- Turns an angle encoder's shaft from a fixed steering gear, four turns to one. It transmits only bearing friction.
- Datum: the top of the shim on the inner ring of the shaft's upper bearing, z upward.
- Shaft: 20 mm, ending at z = 21.5, with a 6 mm key from z = 2 to 20 whose top is 12.5 mm from the axis.
- Fixed gear: module 3, 88 teeth, 20°, centres 165 mm apart, teeth from z = 9 to 29.
- Plate round the shaft: 36 mm hole, top face at z = 6.
- A 3 mm thick end cap, screwed to the shaft, has a pilot 2 mm deep for a 20 mm bore. It must clamp this part and stay 3 mm below a deck at z = 31.
- Open to floor dust. 300 a year.

Four to one against 88 teeth gives 22 teeth, 72 mm over the tips. The load is slight, so 8 mm of tooth width is enough, placed at the top from z = 16 to 24 and well inside the fixed gear's teeth.

C45 is turned from bar, the keyway broached and the teeth hobbed. They are induction hardened because grit gets into an open mesh. The bore is ground.

A 32 mm hub passes the plate's 36 mm hole and rises to z = 8, so the wider boss clears the plate by 2 mm. That boss is 56 mm across, below the 58.5 mm root circle, and the hob can run out over it.

The total height of 24 mm leaves 0.5 mm between the cap's pilot and the shaft's end. The cap therefore clamps the pinion, not the shaft, and ends 4 mm under the deck. The keyway reaches 12.8 mm from the axis, 0.3 above the key.

The part in CadQuery (millimetres):

```python
"""Measuring pinion."""

import math
import cadquery as cq


class Gear:
    def __init__(self, module, teeth, backlash):
        self.module = module
        self.teeth = teeth
        self.backlash = backlash


def polar(radius, angle):
    return radius * math.cos(math.radians(angle)), radius * math.sin(math.radians(angle))


def tip_d(gear):
    return gear.module * (gear.teeth + 2)


PINION = Gear(3, 22, 0.1)
PINION_HUB_D = 32
PINION_HUB_H = 8
PINION_W = 16
PINION_BORE = 20
PINION_H = PINION_HUB_H + PINION_W
PINION_KEY = 6
PINION_KEYWAY = 12.8
MEASURING_W, MEASURING_BOSS_D = 8, 56


def flank(gear):
    """(radius, half the tooth's angle) from root to tip."""
    pitch_r = gear.module * gear.teeth / 2
    base_r = pitch_r * math.cos(math.radians(20))
    low, high = pitch_r - 1.25 * gear.module, pitch_r + 1.05 * gear.module
    thickness = math.pi * gear.module / 2 - gear.backlash
    involute = lambda r: math.sqrt(max((r / base_r) ** 2 - 1, 0)) - math.acos(min(base_r / r, 1))
    radii = [low] + [base_r + (high - base_r) * k / 4 for k in range(5)]
    return [(r, math.degrees(thickness / 2 / pitch_r + involute(pitch_r) - involute(r))) for r in radii]


def gear_outline(workplane, gear):
    """Involute teeth of 20 degrees, the first on the x axis."""
    side, step = flank(gear), 360 / gear.teeth
    root_r, root_a = side[0]
    outline = workplane.moveTo(*polar(root_r, -root_a))
    for k in range(gear.teeth):
        middle = k * step
        rising = [polar(r, middle - a) for r, a in side[1:]]
        falling = [polar(r, middle + a) for r, a in reversed(side[1:])]
        outline = (
            outline.lineTo(*rising[0])
            .spline(rising[1:], includeCurrent=True)
            .lineTo(*falling[0])
            .spline(falling[1:], includeCurrent=True)
            .lineTo(*polar(root_r, middle + root_a))
            .threePointArc(polar(root_r, middle + step / 2), polar(root_r, middle + step - root_a))
        )
    return outline.close()


def tooth_gaps(gear, z, width):
    """What the hob takes from a blank."""
    rim = cq.Workplane("XY", origin=(0, 0, z)).circle(tip_d(gear) / 2 + gear.module)
    return gear_outline(rim, gear).extrude(width)


bore_r, hub_r = PINION_BORE / 2, PINION_HUB_D / 2
boss_r, tip_r = MEASURING_BOSS_D / 2, tip_d(PINION) / 2
teeth_z = PINION_H - MEASURING_W

blank = (
    cq.Workplane("XZ")
    .moveTo(bore_r + 0.5, 0)
    .lineTo(hub_r - 0.5, 0)
    .lineTo(hub_r, 0.5)
    .lineTo(hub_r, PINION_HUB_H - 1)
    .tangentArcPoint((hub_r + 1, PINION_HUB_H), relative=False)
    .lineTo(boss_r - 0.5, PINION_HUB_H)
    .lineTo(boss_r, PINION_HUB_H + 0.5)
    .lineTo(boss_r, teeth_z - 0.5)
    .tangentArcPoint((boss_r + 0.5, teeth_z), relative=False)
    .lineTo(tip_r, teeth_z)
    .lineTo(tip_r, PINION_H)
    .lineTo(bore_r + 0.5, PINION_H)
    .lineTo(bore_r, PINION_H - 0.5)
    .lineTo(bore_r, 0.5)
    .close()
    .revolve(360, (0, 0), (0, 1))
)

keyway = cq.Workplane("XY").box(PINION_KEYWAY, PINION_KEY, 2 * PINION_H, centered=(False, True, True))

result = blank.cut(tooth_gaps(PINION, teeth_z, MEASURING_W)).cut(keyway)
```
